Each sensor has two electrical feedthroughs, and each needs a metal sleeve between its ceramic and the cover; that makes 3,000 sleeves a year.

Take the cover's outer face as zero, with up pointing outward. The cover is alloy 625, 3.5 mm thick, with a 6.5 mm hole. The ceramic bush is alumina, 4.45 mm across, and fills the cover's thickness from -3.5 to 0. A 1.2 mm pin runs through it and on outward, and must stay well clear of the sleeve.

The bush is brazed into the sleeve first, at 1,000 °C, with the assembly standing outer end down. The sleeve is then brazed into the cover at 800 °C. In both furnaces the parts must find their own height. The joints hold vacuum against air at 80 °C and see a 250 °C bake. The nearest neighbour is a post, 5.8 mm across, 9.5 mm away between centres.

Alumina cracks if the metal round it shrinks much more than it does on cooling from the braze. Kovar expands nearly like alumina, so it takes the place next to the ceramic, and its wall of just under 1 mm stands between the bush and the faster-growing cover.

The body is 6.45 mm outside and 4.5 mm inside, which leaves 0.05 mm on the diameter at each braze. It is 3.5 mm long, like the cover's hole.

A rim on the outer end, 7.8 mm across and 1 mm thick, does two jobs. Its underside rests on the cover, and its smaller 3.5 mm bore stops the bush, so neither joint needs a jig for height. The pin keeps 1.15 mm of clearance all round in that bore. The sleeve is turned, with a 0.3 mm chamfer to lead it into the cover.

CAD program (build123d, mm):

```python
"""Eyelet. Here z = 0 is the cover's inner face; its outer face, the brief's zero, is at z = 3.5."""

from build123d import *

EDGE = 0.3  # chamfer on ends that enter a bore
CAP_T = 3.5
BRAZE_PLAY = 0.05
EYELET_HOLE, EYELET_BORE, EYELET_RIM_D, EYELET_RIM_BORE, EYELET_RIM_T = 6.5, 4.5, 7.8, 3.5, 1


def section(*corners):
    """Half section of a round piece, from (diameter, height) corners."""
    with BuildSketch(Plane.XZ) as sketch:
        Polygon(*[(d / 2, z) for d, z in corners], align=None)
    return sketch.sketch


def ring(outer, bore, height, z=0):
    return section((bore, z), (outer, z), (outer, z + height), (bore, z + height))


def rims(part, *places):
    """The circular edges at (diameter, height)."""
    return [e for e in part.edges().filter_by(GeomType.CIRCLE)
            if any(abs(2 * e.radius - d) + abs(e.arc_center.Z - z) < 1e-3 for d, z in places)]


with BuildPart() as eyelet:
    revolve(ring(EYELET_HOLE - BRAZE_PLAY, EYELET_BORE, CAP_T))
    revolve(ring(EYELET_RIM_D, EYELET_RIM_BORE, EYELET_RIM_T, CAP_T))  # also the insulator's stop
    chamfer(rims(eyelet, (EYELET_HOLE - BRAZE_PLAY, 0)), EDGE)

result = eyelet.part
```
